A 22.225 mm tube slides in a 25.4 mm sleeve to set the hip width of a walking machine. A pin fixes the position, but it must not rattle or carry the twist alone. This part squeezes the sleeve's end onto the tube.

- The sleeve's wall is 1.5 mm. Its end has one slit, 3.2 mm wide and 20 mm long, facing rearward.
- The tube is to be gripped against 54 N m of twist.
- The nearest pin's head comes within 14 mm of the sleeve's end. At the narrowest setting the tube's bend begins 1 mm beyond that end.
- Toward the wearer there is 19 mm from the sleeve's axis.
- A technician tightens it on site with a hex key, at 5 N m.
- Ten are made a year.

With 14 mm of sleeve free, I make the collar 10 mm wide. It is a 35 mm ring, bored 25.48 mm to slip over the sleeve, and its 3.5 mm slit lines up with the sleeve's.

One M5 screw closes it. At 5 N m it pulls about 5 / (0.2 × 0.005) = 5 kN. The screw sits 17 mm from the centre, as close to the sleeve as its hole allows with 1.5 mm of metal left. The ears are 12 mm deep on each side of the slit, so they stay stiff and give an M5x25 over 9 mm of thread.

I estimate about 340 MPa in the tightened collar. That is beyond 6061, so it is milled from 7075-T6. The estimated grip is 56 N m, which barely covers the 54 N m; it has to be tested, and the pin stands behind it.

CAD program (build123d, mm):

```python
"""Pinch collar."""

from build123d import *

CLEAR = {2.5: 2.9, 3: 3.4, 4: 4.5, 5: 5.5, 6: 6.6}
FINE_CORNER_R = 1.7
CORNER_R = 4.2
PIPE_D = 25.4
PINCH_D, PINCH_W, PINCH_SLIT, PINCH_EARS, PINCH_SCREW_Y = 35, 10, 3.5, (-14, 14), 17  # deep ears keep the screw close to the sleeve


def across(x):
    """The plane square to the sleeve's axis at x, facing +X."""
    return Plane.YZ.offset(x)


def aimed(at, way):
    """A place whose Z points along way."""
    return Plane(origin=at, z_dir=way).location


DOWN = (Align.CENTER, Align.CENTER, Align.MAX)


def drill(mouths, d, depth, lead_in=0.0):
    with Locations(*mouths):
        Cylinder(d / 2, depth, align=DOWN, mode=Mode.SUBTRACT)
        if lead_in:
            Cone(d / 2, d / 2 + lead_in, lead_in, align=DOWN, mode=Mode.SUBTRACT)


PINCH_MOUTHS = [aimed((0, PINCH_SCREW_Y, z), (0, 0, z)) for z in PINCH_EARS]

with BuildPart() as collar:
    with BuildSketch(across(0)) as outline:
        Circle(PINCH_D / 2)
        with Locations((0, PINCH_EARS[0])):
            Rectangle(PINCH_SCREW_Y + PINCH_W / 2, PINCH_EARS[1] - PINCH_EARS[0], align=(Align.MIN, Align.MIN))
        fillet(outline.vertices().group_by(Axis.X)[0], CORNER_R)
        fillet(outline.vertices().group_by(Axis.X)[-1], FINE_CORNER_R)
        Circle(PIPE_D / 2 + 0.04, mode=Mode.SUBTRACT)
        Rectangle(PINCH_D, PINCH_SLIT, align=(Align.MIN, Align.CENTER), mode=Mode.SUBTRACT)
    extrude(amount=PINCH_W / 2, both=True)
    drill(PINCH_MOUTHS[:1], CLEAR[5], -PINCH_EARS[0])
    drill(PINCH_MOUTHS[1:], 5, PINCH_EARS[1])

result = collar.part
```
